The frame of a hand winch carries a strap drum, a gear shaft and a pawl, and bolts to a trailer's post. Positions are (back from the drum's axle, up from the mounting face), in mm.

- Inner faces 80 apart; the drum, 132 across, turns between them on an M10 bolt at (0, 77).
- Shaft bushes, 20 outside, pressed in both sides at (65.9, 35.8).
- M6 pawl bolt through both sides at (92, 61.5). The pawl's thumb lever reaches up to 100.
- Crank side only: 5 mm stop stud at (87.0, 47.4); 1.4 mm spring peg at (69, 61.5).
- Other side only: an 8 mm pin is drawn out at (14.7, 74.1).
- Three 3/8 in bolts: two at 95 back, 52 apart; one central, from -1 to 23.
- Post plate 100 × 150.
- Strap pull 5.34 kN forward, 98 up; up to 3.9 kN at one axle hole.
- Outdoors, salt water; 50,000 a year.

Everything hangs between two parallel walls on one base, so I make a single U from 3 mm S355 sheet. At 50,000 a year, dies pay: blank, draw, restrike, trim and pierce, then powder coat. Only the 1.9 mm hole for the spring's peg is drilled, before the coat: at a shear strength of about 400 MPa, a punch that thin would see 4 × 3 × 400 / 1.9 = 2,500 MPa and soon break. The axle hole sees 3900 / (10 × 3) = 130 MPa, well inside yield.

Outside it is 86 × 133.5 mm, with 6 mm corners, which leaves a 3 mm inside radius for the draw. Lips 8.5 mm high across both ends stiffen the base and still pass under the drum's rim.

The cheeks are 94 mm high in front, round the axle, and fall to about 72 mm at the back, so the pawl's lever stands clear for the thumb. The two 20 mm bush seats are reamed in line, because the shaft runs through both.

The rear bolts sit at the outer ends of 19 mm slots, close to the cheeks, where they bend the base least. The front slot is 36 mm long for the range of bolt positions. The pin comes out through a 10 mm hole.

The model, in CadQuery:

```python
"""Frame."""

import math
import cadquery as cq


def polar(radius, angle):
    return cq.Vector(radius * math.cos(math.radians(angle)), radius * math.sin(math.radians(angle)))


FRAME_T, FRAME_W, FRAME_R, LIP_H = 3, 86, 6, 8.5
OUTER = FRAME_W / 2
FRONT, REAR, FRONT_H, REAR_H, FRONT_R, REAR_R = -15.5, 106, 98, 71, 16, 10
BASE_L, BASE_Y = REAR - FRONT + 2 * FRAME_R, (FRONT + REAR) / 2
SLOT_W, FRONT_SLOT_L, FRONT_SLOT_Y = 10, 36, 11  # for 3/8 in mounting bolts
REAR_SLOT_L, REAR_SLOT_X, REAR_SLOT_Y = 19, 22, 95  # the bolts stand at the outer ends, close to the cheeks
AXLE, AXLE_D = cq.Vector(0, 77), 10
MODULE = 3
GEAR_TEETH = 41
PINION_TEETH = 10
PINION_SHIFT = 0.4
SHAFT = AXLE + polar(MODULE * ((GEAR_TEETH + PINION_TEETH) / 2 + PINION_SHIFT), -32)
DRUM_TURN = 49
RIVET_D = 5
RIVET_HOLE_D = 5.2
CORE_D = 20
STRAP_T = 1
ANCHOR_D = 8
ANCHOR_ANGLE = -60
ANCHOR_R = CORE_D / 2 + STRAP_T + ANCHOR_D / 2  # the pin lies on the core in the strap's loop, so the core bears the wraps
ANCHOR = AXLE + polar(ANCHOR_R, DRUM_TURN + ANCHOR_ANGLE)
ACCESS_D = 10
BUSH_D = 20
PIVOT = cq.Vector(92, 61.5)
PIVOT_BOLT_D = 6
BOLT_HOLES = [(AXLE, AXLE_D + 0.2), (PIVOT, PIVOT_BOLT_D + 0.2)]
PAWL_SWING = 40
HEEL_ANGLE = -60
STOP_D = RIVET_D
STOP_R = 15
STOP = PIVOT + polar(STOP_R, HEEL_ANGLE - PAWL_SWING - math.degrees(math.asin(STOP_D / 2 / STOP_R)))
EYE_D = 1.9
CHEEK_EYE = polar(23, 180)


def tray(inset, height):
    """The drawn form of the frame, solid, so far inside its outer skin."""
    return (
        cq.Workplane("XY", origin=(0, BASE_Y, inset))
        .box(FRAME_W - 2 * inset, BASE_L - 2 * inset, height - inset, centered=(True, True, False))
        .edges("not >Z")
        .fillet(FRAME_R - inset)
    )


def cheek():
    lip_front, lip_rear = BASE_Y - BASE_L / 2 - 1, BASE_Y + BASE_L / 2 + 1
    return (
        cq.Workplane("YZ")
        .polyline([
            (lip_front, -LIP_H), (lip_rear, -LIP_H), (lip_rear, LIP_H), (REAR, LIP_H),
            (REAR, REAR_H), (FRONT, FRONT_H), (FRONT, LIP_H), (lip_front, LIP_H),
        ])
        .close()
        .extrude(FRAME_W, both=True)
        .edges("|X").edges(cq.selectors.NearestToPointSelector((0, FRONT, FRONT_H)))
        .fillet(FRONT_R)
        .edges("|X").edges(cq.selectors.NearestToPointSelector((0, REAR, REAR_H)))
        .fillet(REAR_R)
        .edges("|X").filter(lambda e: abs(e.Center().z - LIP_H) < 0.01)
        .fillet(FRAME_T / 2)
    )


side = cheek()
for place, d in (*BOLT_HOLES, (SHAFT, BUSH_D)):
    side = side.cut(cq.Workplane("YZ").moveTo(place.x, place.y).circle(d / 2).extrude(FRAME_W, both=True))

frame = tray(0, FRONT_H).cut(tray(FRAME_T, FRONT_H)).intersect(side)

# stop stud and spring holes
for place, d in ((STOP, RIVET_HOLE_D), (PIVOT + CHEEK_EYE, EYE_D)):
    frame = frame.cut(cq.Workplane("YZ").moveTo(place.x, place.y).circle(d / 2).extrude(-OUTER))

# the anchor pin is drawn through the far cheek to change the strap
frame = frame.cut(cq.Workplane("YZ").moveTo(ANCHOR.x, ANCHOR.y).circle(ACCESS_D / 2).extrude(OUTER))

front_slot = cq.Workplane("XY").moveTo(0, FRONT_SLOT_Y).slot2D(FRONT_SLOT_L, SLOT_W, 90).extrude(FRAME_T)
rear_slots = (
    cq.Workplane("XY")
    .pushPoints([(-REAR_SLOT_X, REAR_SLOT_Y), (REAR_SLOT_X, REAR_SLOT_Y)])
    .slot2D(REAR_SLOT_L, SLOT_W)
    .extrude(FRAME_T)
)
frame = frame.cut(front_slot).cut(rear_slots)

result = frame
```
